Branches hang low in an orchard, and a small camera on the front of a mowing robot has to survive them. Please design the guard that stands closest over it.

The camera is 44 mm wide and 54 mm high, and stands in the middle of a flat 3 mm steel shelf, which is our datum. The shelf has two 4 mm drain holes, 100 mm to the left and right of the middle; the guard's feet stand over them and are fixed for good. Keep at least 25 mm free above the camera for hands and for its view. A branch may press on the guard's top with 200 N, downward or backward. It lives outdoors in rain. We build 30 robots a year, with one of these on each.

A bent tube gives branches nothing to catch on. I choose S235 tube, 10 mm across with a 1.5 mm wall, because it welds straight to the steel shelf.

The centre line rises 90 mm, which leaves 90 - 5 - 54 = 31 mm above the camera. Both bends have a radius of 70 mm, so a branch slides over the shoulders, and one bending die does both.

The section modulus is 75 mm³. Pressed down in the middle, even a beam hinged at its ends would see only 200 x 200 / 4 = 10 N·m, or 134 MPa. Pushed backward, each leg takes 100 N x 90 mm = 9 N·m at its foot, or 121 MPa. Both stay below 235 MPa.

The tube's ends stay open over the drain holes, so no water stands inside. Bare S235 would rust in the rain, so the guard is painted black together with the shelf, once it is welded on.

The model, in CadQuery:

```python
"""Inner hoop."""

import cadquery as cq

HOOP_D, HOOP_WALL, HOOP_RISE, HOOP_BEND = 10, 1.5, 90, 70
HOOPS = {"Inner hoop": (-464, 100), "Middle hoop": (-450, 155), "Outer hoop": (-436, 208)}  # x, half width
name = "Inner hoop"

half = HOOPS[name][1]
path = (
    cq.Workplane("YZ")
    .moveTo(-half, 0)
    .lineTo(-half, HOOP_RISE - HOOP_BEND)
    .tangentArcPoint((-half + HOOP_BEND, HOOP_RISE), relative=False)
    .lineTo(half - HOOP_BEND, HOOP_RISE)
    .tangentArcPoint((half, HOOP_RISE - HOOP_BEND), relative=False)
    .lineTo(half, 0)
)
tube = (
    cq.Workplane("XY", origin=(0, -half, 0))
    .circle(HOOP_D / 2)
    .circle(HOOP_D / 2 - HOOP_WALL)
    .sweep(path)
)

result = tube
```
